The tail boom of a model helicopter, an aluminium tube 22.225 mm in diameter with a 0.9 mm wall, is held between two upright side plates whose inner faces are 36 mm apart. Design the piece that fills one side between boom and plate; two of them face each other across the boom. From a datum on the boom's axis, each plate has 3.2 mm holes 17 mm fore and aft by 14 mm up and down, and one on the datum itself, opposite a 3.1 mm hole in the boom. The tail rotor pushes 11 N sideways, 689 mm behind the datum, and the boom must neither slide nor turn. A 40 g gyro, 31 x 28 mm, stands on top of the pair. Vibration and fuel mist are constant; 1,000 pieces are needed yearly.

Eleven newtons at 689 mm is a moment of 7.6 N m, which the clamp must take along its own length. I make it 44 mm long, so the boom bears near the ends with roughly 250 N each way.

A solid block would sink and warp in moulding. The piece is a shell of PA6-GF30 instead: a 1.8 mm skirt, a 2.2 mm wall round the boom, and 7 mm bosses at the four bolt places that take the squeeze from the plates. It is 36 mm high, and the upper sides of the pair give the gyro a nearly level seat.

Each half stops 0.3 mm short of the boom's middle. The 0.6 mm gap between halves lets the bolts grip the tube before the halves meet.

Friction alone might let the boom creep. A fifth boss on the centre is tapped M3 after moulding, and the tip of its screw stands in the boom's hole. Both halves come from one mould.

The model, in build123d:

```python
"""Boom clamp. The tip of a screw in its middle stands in a hole of the boom.

The origin is the datum on the boom's axis. X runs along the boom, Y is vertical, and Z points sideways to the plate.
CLAMP_X and BOOM_Z are the datum's place in the helicopter, and are taken off again."""

import math
from collections import namedtuple
from build123d import *

Bore = namedtuple("Bore", "at along d depth kind", defaults=("plain",))
X = Vector(1, 0, 0)
Z = Vector(0, 0, 1)
SIDES = (-1, 1)
PITCH = {2: 0.4, 3: 0.5, 4: 0.7, 5: 0.8, 6: 0.75, 8: 1.0}
CLEAR = {2: 2.2, 3: 3.2, 4: 4.3}
DRAFT = 1.0
BOOM_Z = 195
UPPER_Y = 18
CLAMP_X, CLAMP_HALF, CLAMP_BOLT = 114, (22, 18), (17, 14)
BOOM_D = 22.225


def outline(corners):
    """A face through corners (u, v) or (u, v, radius)."""
    points = [Vector(c[0], c[1]) for c in corners]
    ends, edges = [], []
    for k, (c, p) in enumerate(zip(corners, points)):
        a, b = (points[k - 1] - p).normalized(), (points[(k + 1) % len(points)] - p).normalized()
        radius, half = c[2] if len(c) > 2 else 0, math.acos(a.dot(b)) / 2
        ends.append((p + a * (radius / math.tan(half)), p + (a + b).normalized() * (radius / math.sin(half) - radius), p + b * (radius / math.tan(half))) if radius else (p, None, p))
    for (start, middle, end), following in zip(ends, ends[1:] + ends[:1]):
        if middle is not None:
            edges.append(Edge.make_three_point_arc(start, middle, end))
        if (following[0] - end).length > 1e-6:
            edges.append(Edge.make_line(end, following[0]))
    face = Face(Wire(edges))
    return face if face.normal_at().Z > 0 else -face


def section(*points):
    """The half section in XZ through (diameter, z), for a revolve about Z."""
    return Plane.XZ * outline([(d / 2, z) for d, z in points])


def core(*points):
    """The same, closed along the axis."""
    return section((0, points[0][1]), *points, (0, points[-1][1]))


def along(face, way, at=(0, 0, 0)):
    """A half section and its axis, laid from Z to another way."""
    return Plane(at, z_dir=way) * face, Axis(at, way)


def disc(d, x=0, y=0, z=0):
    return Face(Wire.make_circle(d / 2, Plane((x, y, z))))


def oblong(x0, x1, y0, y1, z=0, radius=0):
    return Pos(0, 0, z) * outline([(x0, y0, radius), (x1, y0, radius), (x1, y1, radius), (x0, y1, radius)])


def drilled_out(bores):
    """What the drills, reamers and taps of a list take away."""
    solids = []
    for b in bores:
        drill, deep = (b.d - PITCH[b.d], b.depth + 2 * PITCH[b.d]) if b.kind == "tap" else (b.d, b.depth)
        steps = [(b.d, -0.3), (b.d, b.depth), *([(drill, b.depth), (drill, deep)] if b.kind == "tap" else [])]
        face, axis = along(section((0, -0.3), *steps, (0, deep + 0.3 * drill)), b.along, b.at)
        solids.append(Solid.revolve(face, 360, axis))
    return solids


CLAMP_BOLTS = [(CLAMP_X + a * CLAMP_BOLT[0], BOOM_Z + b * CLAMP_BOLT[1]) for a in SIDES for b in SIDES]
CLAMP_GAP = 0.3  # each half stands this far off the boom's middle, so that the bolts can squeeze


def boom_room(x0=-100, x1=100):
    face, axis = along(core((BOOM_D, x0), (BOOM_D, x1)), X)
    return Solid.revolve(face, 360, axis)


CLAMP_BORES = [Bore((0, 0, UPPER_Y), -Z, 3, UPPER_Y - BOOM_D / 2 + 1.2, "tap")]
drilled = True

long, high = CLAMP_HALF
with BuildPart() as clamp:
    extrude(oblong(-long, long, -high, high, CLAMP_GAP, 2.5), UPPER_Y - CLAMP_GAP, taper=0.6)
    extrude(-oblong(1.8 - long, long - 1.8, 1.8 - high, high - 1.8, UPPER_Y, 1.5), UPPER_Y - 2.6, taper=DRAFT, mode=Mode.SUBTRACT)
    revolve(*along(core((BOOM_D + 4.4, 1 - long), (BOOM_D + 4.4, long - 1)), X))
    for x, z in CLAMP_BOLTS:
        extrude(disc(7, x - CLAMP_X, z - BOOM_Z, 1), UPPER_Y - 1, taper=0.6)
        extrude(-disc(CLEAR[3] + 0.3, x - CLAMP_X, z - BOOM_Z, UPPER_Y), UPPER_Y, taper=0.5, mode=Mode.SUBTRACT)
    extrude(disc(7, z=BOOM_D / 2), UPPER_Y - BOOM_D / 2, taper=0.6)
    extrude(-disc(2.4, z=UPPER_Y), UPPER_Y - BOOM_D / 2 + 1, taper=0.5, mode=Mode.SUBTRACT)
    add(boom_room(), mode=Mode.SUBTRACT)
    split(bisect_by=Plane.XY.offset(CLAMP_GAP))
    if drilled:
        add(drilled_out(CLAMP_BORES), mode=Mode.SUBTRACT)

result = clamp.part
```
